A pool robot holds sealed air and would hardly sit on the floor without added weight. Two of these lie in its chassis, and each must pull down with about 2 N when submerged. Positions are from the axis of an upright boss, 8 mm in diameter, which rises 11 mm from the flat chassis floor. The free floor reaches 28 mm inboard of that axis, 42.9 mm outboard and 75 mm to front and rear; a cover that is screwed to the boss needs about 2.6 mm of this all round. The plate lies in chlorinated or salted water for years and must not stain the pool. It should sit as low as possible. 100,000 a year.

Only density above that of water counts here, and rust would show on a pool liner, so I use 316 stainless. A plate 62 x 104 mm and 5 mm thick holds 31.8 cm³, or 254 g; less the water it displaces, it pulls with 2.2 N. It fills most of the free floor, which keeps the weight low.

At 100,000 a year a compound die blanks the outline and pierces the hole in one stroke. The 8.5 mm hole is well over the plate's thickness, so the punch is sturdy, and it slips over the 8 mm boss, which locates the plate. The hole lies 22 mm from the inboard edge and 40 mm from the outboard one, which leaves 6 mm of free floor inboard and 2.9 mm outboard, enough for the cover's 2.6 mm. Corners of 6 mm radius and tumbling remove sharp edges, and passivating cleans the sheared faces.

CAD program (FreeCAD, mm):

```python
"""Ballast plate."""

import FreeCAD as App
import Part
from FreeCAD import Vector

BALLAST_X = (70, 132)
BALLAST_Y = 52
BALLAST_T = 5
BALLAST_SCREW = 92
BALLAST_CORNER, BALLAST_HOLE = 6, 8.5

plate = Part.makeBox(
    BALLAST_X[1] - BALLAST_X[0],
    2 * BALLAST_Y,
    BALLAST_T,
    Vector(BALLAST_X[0] - BALLAST_SCREW, -BALLAST_Y, 0),
)
corners = [e for e in plate.Edges if e.BoundBox.ZLength > BALLAST_T / 2]
plate = plate.makeFillet(BALLAST_CORNER, corners)
hole = Part.makeCylinder(BALLAST_HOLE / 2, BALLAST_T + 2, Vector(0, 0, -1))

result = plate.cut(hole)
Part.show(result)
```
